Operators in gloves pull a valve's handle out about 5 mm against a spring, swing it a quarter turn and let go. They need something to hold at its end.

From the grip's centre, along the handle:
- A knurled brass insert, 12 mm in diameter, lies from -11 to +9 mm. It has a 3 mm wide waist of 10.6 mm diameter at its middle, and must be fixed in the grip for good.
- The 9.9 mm handle rod comes up to the insert's face at -11 mm.
- Pull up to 32 N, side load up to 150 N.
- The valve may be at 120 °C, and the grip must not soften or conduct much heat.
- It may reach 17 mm from the centre in any direction.
- 2,000 a year.

Phenolic does not soften at 120 °C and conducts heat poorly. I compression mould it straight onto the insert, so the plastic flows into the waist and the knurl and locks there.

The shape is a 30 mm ball, which a glove can grip from any side as the handle swings. It is cut flat 13.5 mm from the centre, where the rod enters. A 10.2 mm mouth clears the 9.9 mm rod and lets its shoulder seat on the brass, not on the plastic. As the mouth is smaller than the insert, a 2.5 mm thick lip also covers the insert's edge.

Round the middle runs a band 30.4 mm in diameter and 4 mm wide, with 64 small ribs for grip. The mould parts at the middle of this band, where a little flash is lost among the ribs, and the ribs run along the pull. The plastic is about 4 mm thick over the insert's far corner, 2.5 mm over the near one and 1.4 mm at the edge of the mouth, its thinnest place.

CAD program (build123d, mm):

```python
"""Knob."""

from build123d import *

KNOB_D, KNOB_FLAT = 30, 13.5
BAND_D, BAND_W, RIB_D, RIBS = 30.4, 4, 0.8, 64
MOUTH_D, INSERT_Z = 10.2, -11
INSERT_D = 12
INSERT_L = 20
WAIST_D, WAIST_W = 10.6, 3
DOWN = (Align.CENTER, Align.CENTER, Align.MAX)


def insert_blank():
    # Waisted against pulling out; the knurl against turning is drawn plain
    with BuildPart() as blank:
        with BuildSketch(Plane.XZ):
            Rectangle(INSERT_D / 2, INSERT_L, align=Align.MIN)
            with Locations((INSERT_D / 2, INSERT_L / 2)):
                Rectangle(INSERT_D - WAIST_D, WAIST_W, mode=Mode.SUBTRACT)
        revolve(axis=Axis.Z)
    return blank.part


def knob_outside():
    with BuildPart() as ball:
        Sphere(KNOB_D / 2)
        split(bisect_by=Plane.XY.offset(-KNOB_FLAT))
        with BuildSketch(Plane.XY.offset(-BAND_W / 2)):
            Circle(BAND_D / 2)
            with PolarLocations(BAND_D / 2, RIBS):
                Circle(RIB_D / 2)
        extrude(amount=BAND_W)
        with Locations((0, 0, INSERT_Z)):
            Cylinder(MOUTH_D / 2, KNOB_FLAT, align=DOWN, mode=Mode.SUBTRACT)
    return ball.part


with BuildPart() as knob:
    add(knob_outside())
    add(Pos(Z=INSERT_Z) * insert_blank(), mode=Mode.SUBTRACT)

result = knob.part
```
